- Backs the light ring behind a robot's front panel and ties that panel to the side frames.
- Datum: the ring's centre, with depth 0 at the back of its board, forward positive.
- Light ring: 50 mm outside, 35 mm inside, board 1.6 mm, lights 1.6 mm higher. Its wires leave backward, 19 to 23.5 mm below the centre.
- Clear film disc, 60 mm across and 0.5 mm thick, between the lights and the panel's back.
- The panel's window, an octagon round the ring's centre, reaches 28.5 mm below it.
- Side frames: sockets open at the front, 5.95 mm deep from the panel's back and 4.3 mm high, centred 32.5 mm above the ring, their floors 99.2 mm apart.
- A sonar holder, 48 wide and 23 mm high, is centred 46 mm above the ring.
- A sensor's plug reaches up to 31 mm below the centre.
- Indoors, no load but handling. One a year.

Cup, ring seat and cross rail can be one ABS print in a pale colour, laid on its flat back. It bonds to the ABS panel.

The cup is 64 mm across and 4.6 mm deep. Board and lights fill 3.2 mm and the film 0.5 mm, which leaves 0.9 mm between them. A low boss, 34.4 mm across, centres the ring by its bore and ends level with its board. A shallow line crosses the boss. A 4 x 6.6 mm hole passes the wires.

The rail is 99.2 mm long, 4 mm high and as thick as the whole cup, 5.8 mm, so it fills the frames' sockets. Its top touches the sonar holder's lower edge, and two prongs 48.3 mm apart hold the holder sideways.

A full circle would reach 32 mm down and foul the sensor's plug. The cup is cut flat 28.5 mm below the centre.

The part in FreeCAD (millimetres):

```python
"""Ring cup. The pale backing of the light ring, which lies on z = 0 round its boss. Its rail forks round the sonar holder, and locates the front panel in the frames."""

import FreeCAD as App
import Part
from FreeCAD import Vector

SHELL_W = 104
WALL = 1.2
INNER_W = SHELL_W - 2 * WALL
SEAM_W = 0.6
RIB = 2
JOINT_PLAY = 0.3
STRUT = 4
STRUT_L = INNER_W - 2 * WALL
RING_Z = 98
RING_OD = 50
RING_ID = 35
PCB_T = 1.6
PIXEL_RING = (RING_OD + RING_ID) / 4
LAP_ANGLE = -20  # the seam across the pale backing
WINDOW_LONG = 28.5
FILM_D = 60
CUP_D = 64
CUP_FLOOR = 1.2
CUP_DEPTH = 4.6
SONAR_Z = 144
SONAR_BOARD = (45, 20)
HOLDER_W = SONAR_BOARD[0] + 3
HOLDER_H = SONAR_BOARD[1] + 3
RAIL_Z, RAIL_T = SONAR_Z - (HOLDER_H + STRUT) / 2, CUP_FLOOR + CUP_DEPTH  # the ring cup's cross rail

Z_AXIS = Vector(0, 0, 1)
rail_y = RAIL_Z - RING_Z

# the round walls start at -y, where the flat cuts them open
disc = Part.makeCylinder(CUP_D / 2, RAIL_T, Vector(0, 0, -CUP_FLOOR)).rotated(Vector(), Z_AXIS, -90)
rail = Part.makeBox(STRUT_L, STRUT, RAIL_T, Vector(-STRUT_L / 2, rail_y - STRUT / 2, -CUP_FLOOR))
fork_x = (HOLDER_W + JOINT_PLAY + RIB) / 2
forks = [
    Part.makeBox(RIB, 2 * STRUT, RAIL_T, Vector(x - RIB / 2, rail_y, -CUP_FLOOR))
    for x in (-fork_x, fork_x)
]
cup = disc.multiFuse([rail] + forks).removeSplitter()

tray = Part.makeCylinder(FILM_D / 2 + 0.3, CUP_DEPTH)
tray = tray.cut(Part.makeCylinder(RING_ID / 2 - 0.3, CUP_DEPTH))
cup = cup.cut(tray.rotated(Vector(), Z_AXIS, -90))

cup = cup.cut(Part.makeCylinder(RING_ID / 2, CUP_DEPTH, Vector(0, 0, PCB_T)))
seam = Part.makeBox(RING_ID, SEAM_W, 0.4, Vector(-RING_ID / 2, -SEAM_W / 2, PCB_T - 0.4))
cup = cup.cut(seam.rotated(Vector(), Z_AXIS, LAP_ANGLE))

# a hole for the ring's wires, and a flat over the middle edge sensor
wires = Part.makeBox(4, 6.6, 2 * CUP_DEPTH, Vector(-2, -PIXEL_RING - 3.3, -CUP_DEPTH))
wires = wires.makeFillet(1, [e for e in wires.Edges if e.BoundBox.ZLength > CUP_DEPTH])
cup = cup.cut(wires)
flat = Part.makeBox(CUP_D, 10, 2 * CUP_DEPTH, Vector(-CUP_D / 2, -WINDOW_LONG - 10, -CUP_DEPTH))
cup = cup.cut(flat)
cup = cup.cut(Part.makeBox(29, 6, CUP_DEPTH, Vector(-14.5, -WINDOW_LONG - 3, 0)))

result = cup.removeSplitter()
Part.show(result)
```
